A heavy-duty pivot in our show figures runs on two sealed 6004 bearings (20 mm bore, inner ring 27 mm outside) in one housing. Their inner faces are 46 mm apart. A 20 mm pin passes through both, and an M16 nut on it clamps the inner rings. Something has to carry that clamping force from one inner ring to the other, or the nut will squeeze the balls.

Count on 20 kN at most. The housing's bore between the bearings is 27 mm. The piece is dropped in before the second bearing is pressed home, and the pin is pushed through afterwards from one side, so it mustn't hang down and block the way. The pivot is greased for life and sits outdoors under a cover. Each figure has three such pivots, which makes 60 pieces a year.

The force runs straight from ring to ring, so the piece is a plain sleeve, 46 mm long like the gap. Its length is the dimension that matters: too short and the nut loads the balls, too long and the rings are pushed apart. Turning from bar faces both ends square and to length.

The outside is 26 mm. That bears on the 27 mm inner ring without touching the seal, and in the 27 mm housing bore the sleeve can drop by only 0.5 mm, so the pin finds its way in. The bore is 20.2 mm, an easy slide on the pin.

That leaves 210 mm² of steel. At 20 kN the stress is 95 MPa, well within S235, so no better steel is needed. Edges have a 0.1 mm chamfer, enough to remove the burr and keep nearly the whole end face. Zinc plating protects it from condensation.

CAD program (CadQuery, mm):

```python
"""Large inner spacer."""

import math
import cadquery as cq

SLOT_PLAY = 0.2


class Pivot:
    """A pin through a fork, with two sealed ball bearings in a housing that is welded into the other link."""

    def __init__(self, bore, width, ring, length):
        self.bore = bore
        self.width = width
        self.ring = ring  # outside of the inner ring
        self.length = length

    @property
    def spacer(self):
        """The outside of what bears on an inner ring."""
        return math.floor(self.ring - 0.5)


LARGE = Pivot(bore=20, width=12, ring=27, length=70)  # nod and wrists
SPACER_EDGE = 0.1
pivot = LARGE
outside = pivot.spacer
bore = pivot.bore + SLOT_PLAY
length = pivot.length - 2 * pivot.width

result = (
    cq.Workplane("XY")
    .circle(outside / 2)
    .circle(bore / 2)
    .extrude(length)
    .edges("%CIRCLE")
    .chamfer(SPACER_EDGE)
)
```
